The drive wheel of a powered chair is held by a screw in the end of its shaft. The opening over that screw must be covered, and opened again for service.

- Datum: the wheel's flat outer face, on the axle.
- The opening is 34 mm across. The screw's head stays 3 mm below the face.
- The flat seat round it is 64 mm in diameter.
- The wheel offers three M3 threads, 8 mm deep, evenly spaced on a 43 mm circle.
- The cover is the widest point of the chair, so it may stand out 30 mm at most.
- It carries no load but knocks from door frames, in dry use.
- Twenty a year, in red; there is no money for a mould.

Twenty covers a year don't pay for a mould, so this one is sintered from PA12 powder and dyed red. Nylon also takes a knock from a door frame without chipping.

The cap is 60 mm across at its foot, inside the 64 mm seat, and 20 mm high, which leaves 10 mm of the permitted height. It tapers to 56 mm, and its outer edge is rounded by 4 mm so that it slides off a door post. Twelve shallow finger flutes run up the side.

Inside, a 34 mm hollow goes 16 mm deep and leaves a 4 mm roof; it saves powder. The three screws sit in deep pockets with a 4 mm floor. An M3 × 10 screw therefore reaches 6 mm into the wheel's thread, and its head is well below the surface that gets knocked.

The model, in FreeCAD:

```python
"""Hub cap."""

import math
import FreeCAD as App
import Part
from FreeCAD import Vector

CLEAR = {3: 3.4, 4: 4.5, 5: 5.5, 6: 6.6, 8: 9}


def sin(degrees):
    return math.sin(math.radians(degrees))


def cos(degrees):
    return math.cos(math.radians(degrees))


def ring_of(radius, count, first=0):
    return [(radius * cos(first + 360 * k / count), radius * sin(first + 360 * k / count)) for k in range(count)]


HUB_POCKET = 34
CAP_D = 60
CAP_H = 20
CAP_FLOOR = 4
CAP_SCREWS = ring_of(21.5, 3, 30)

cap = Part.makeCone(CAP_D / 2, CAP_D / 2 - 2, CAP_H)
cap = cap.makeFillet(4, [e for e in cap.Edges if e.CenterOfMass.z > CAP_H - 0.1])

# finger flutes
flutes = [Part.makeCylinder(5, CAP_H + 2, Vector(x, y, -1)) for x, y in ring_of(CAP_D / 2 + 2.5, 12)]
cap = cap.cut(flutes)

cap = cap.cut(Part.makeCylinder(HUB_POCKET / 2, CAP_H - 4))

for x, y in CAP_SCREWS:
    cap = cap.cut(Part.makeCylinder(CLEAR[3] / 2, CAP_H + 2, Vector(x, y, -1)))
    cap = cap.cut(Part.makeCylinder(3.2, CAP_H, Vector(x, y, CAP_FLOOR)))

result = cap
Part.show(result)
```
